On a steel cabinet door, a flush latch turns a flat cam behind a fixed catch on the door jamb. This part is the catch, and the door's edge also comes to rest on it.

Requirements, measured from the jamb (x, into the doorway) and the door's outer face (y, inward):
- The door's folded edge lies at x = 3 to 4.5 and ends at y = 20.
- The cam's front face is at y = 22.5. It pivots at x = 50, is 42 mm long from the pivot and 18 mm wide, and turns 90 degrees to open.
- When open, the cam reaches no nearer the jamb than x = 41.
- The door weighs 4 kg. A 1 g jolt while the cabinet is rolled pulls with 20 N at the latch.
- Indoors; 400 a year.

Between the door's edge and the cam there are 2.5 mm. A 2 mm sheet fills that and leaves 0.5 mm of play, so the door closes against the front of the strike and the cam slides in behind it.

I make it a flat tab of DC01, laser-cut and welded to the jamb by its long edge. It stands out 18 mm. The cam's tip reaches x = 8, so they overlap by 10 mm. The 20 N acts about 13 mm from the weld; even on the cam's 18 mm of width alone that is 22 MPa.

The length comes from the cam's swing. Its end passes the strike's edge √(42² - 32²) = 27 mm above or below the pivot. At 60 mm long the strike reaches 30 mm each way, so the cam never meets an end of it. The two free corners are rounded by 4 mm.

CAD program (build123d, mm):

```python
"""Strike. x runs from the jamb as in the brief, but y runs up from the height of the cam's pivot.
z = 0 is the front face, where the door rests (the brief's y = 20), and z points out of the cabinet."""

from functools import cache
from build123d import *

HEAVY_SHEET = 2
STRIKE_W = 18
STRIKE_H = 60
WAYS = {"+x": (1, 0, 0), "-x": (-1, 0, 0), "+y": (0, 1, 0), "-y": (0, -1, 0), "+z": (0, 0, 1), "-z": (0, 0, -1)}


def outline(points):
    """A sketch through corners (a, b), or (a, b, radius) where they are rounded."""
    if sum(p[0] * q[1] - q[0] * p[1] for p, q in zip(points, [*points[1:], points[0]])) < 0:
        points = points[::-1]
    with BuildSketch() as sketch:
        Polygon(*[p[:2] for p in points], align=None)
        for a, b, radius in (p for p in points if len(p) > 2):
            fillet(sketch.vertices().sort_by_distance((a, b, 0))[0], radius)
    return sketch.sketch


def along(axis, section, span, mode=Mode.ADD):
    """Extrudes a sketch along an axis, between the two values of span."""
    plane = {"x": Plane.YZ.offset(span[0]), "y": Plane.XZ.offset(-span[0]), "z": Plane.XY.offset(span[0])}[axis]
    extrude(plane * section, span[1] - span[0], dir=WAYS["+" + axis], mode=mode)


@cache
def make_strike():
    with BuildPart() as part:
        along("z", outline([(0, -STRIKE_H / 2), (STRIKE_W, -STRIKE_H / 2, 4), (STRIKE_W, STRIKE_H / 2, 4), (0, STRIKE_H / 2)]), (-HEAVY_SHEET, 0))
    return part.part


result = make_strike()
```
